Please design the ring that clamps a pair of bearings in their housing. Measure everything rearward from the pair's rear face, on the shaft's axis.

The outer rings are 28 mm across, and their end faces are flat from 24 mm outward. The housing's face lies at 1.5 mm and has four M4 threads on a 38 mm circle. The pair may come out up to 0.25 mm narrow and must still be clamped. A 16 mm sleeve turns with the shaft through the middle, and a 16 x 22 x 3 lip seal has to run on it. A locknut, 19 mm across flats, turns from 7.5 mm on. Around the cap, a plate leaves an opening of 47 mm.

The screw pushes on the cap with 1,020 N at peak torque, and with about 2.2 kN when the carriage hits its front stop. 1,200 a year.

Every working face is round and must run true to the others, so the cap is turned from C45 bar with spigot, flange and seal seat in one chucking.

The spigot is 27.9 mm across and 2 mm long. The housing's face lies only 1.5 mm behind the bearings, so a gap of 0.5 mm stays under the flange. The screws therefore clamp the bearings and not the housing, even with a pair that is 0.25 mm narrow.

The flange is 46 mm across, which just passes the opening, and 5 mm thick, so it ends 0.5 mm short of the locknut's hexagon. At 2.2 kN each M4 carries at most 550 N on top of its preload.

The seal sits in a 22 mm seat, 3.5 mm deep, from the bearing side. The 18 mm hole behind it clears the turning sleeve by 1 mm.

CAD program (build123d, mm):

```python
"""Bearing cap. z runs rearward from the flange's underside; the bearings' rear face lies at z = -2."""

import math
from build123d import *

CLEAR = {3: 3.4, 4: 4.5, 5: 5.5, 6: 6.6}
LEAD_IN = 0.5
SCREW_ROOM = 18  # the hole round the turning sleeve
BEARING_W = 8
HOUSING_X = -0.5  # the housing's face
HOUSING_SEAT = 17.5
RETAINER_D = 46
RETAINER_T = 5
RETAINER_SPIGOT = 27.9
RETAINER_GAP = 0.5
RETAINER_PCD = 38
SEAL_D = 22
SEAL_SEAT = 3.5
BEARING_X = HOUSING_X - HOUSING_SEAT
SPACER_X = BEARING_X + 2 * BEARING_W
RETAINER_X = HOUSING_X + RETAINER_GAP
RETAINER_SPIGOT_L = RETAINER_X - SPACER_X
UP = (Align.CENTER, Align.CENTER, Align.MIN)
DOWN = (Align.CENTER, Align.CENTER, Align.MAX)
FLIP = Rot(180, 0, 0)


def both(*spots):
    """Each spot, and its mirror image across the first coordinate."""
    return [(side * a, b) for a, b in spots for side in (-1, 1)]


def square(pcd, centre=0):
    """Four spots at 45 degrees on a pitch circle about (0, centre)."""
    half = pcd / 2 * math.cos(math.radians(45))
    return both((half, centre - half), (half, centre + half))


def turned(*corners):
    """A solid of revolution about z through (radius, z) corners."""
    with BuildPart() as solid:
        with BuildSketch(Plane.XZ):
            Polygon(*corners, align=None)
        revolve(axis=Axis.Z)
    return solid.part


def bored(d, deep, edge=LEAD_IN):
    """A seat with a lead-in at each location."""
    add(turned((0, 0), (d / 2 + edge, 0), (d / 2, -edge), (d / 2, -deep), (0, -deep)), mode=Mode.SUBTRACT)


with BuildPart() as cap:
    Cylinder(RETAINER_D / 2, RETAINER_T, align=UP)
    Cylinder(RETAINER_SPIGOT / 2, RETAINER_SPIGOT_L, align=DOWN)
    chamfer([cap.edges().filter_by(GeomType.CIRCLE).sort_by(Axis.Z)[k] for k in (0, -1)], LEAD_IN)
    Hole(SCREW_ROOM / 2)
    with Locations(Pos(0, 0, -RETAINER_SPIGOT_L) * FLIP):
        bored(SEAL_D, SEAL_SEAT)
    with Locations(*square(RETAINER_PCD)):
        Hole(CLEAR[4] / 2)

result = cap.part
```
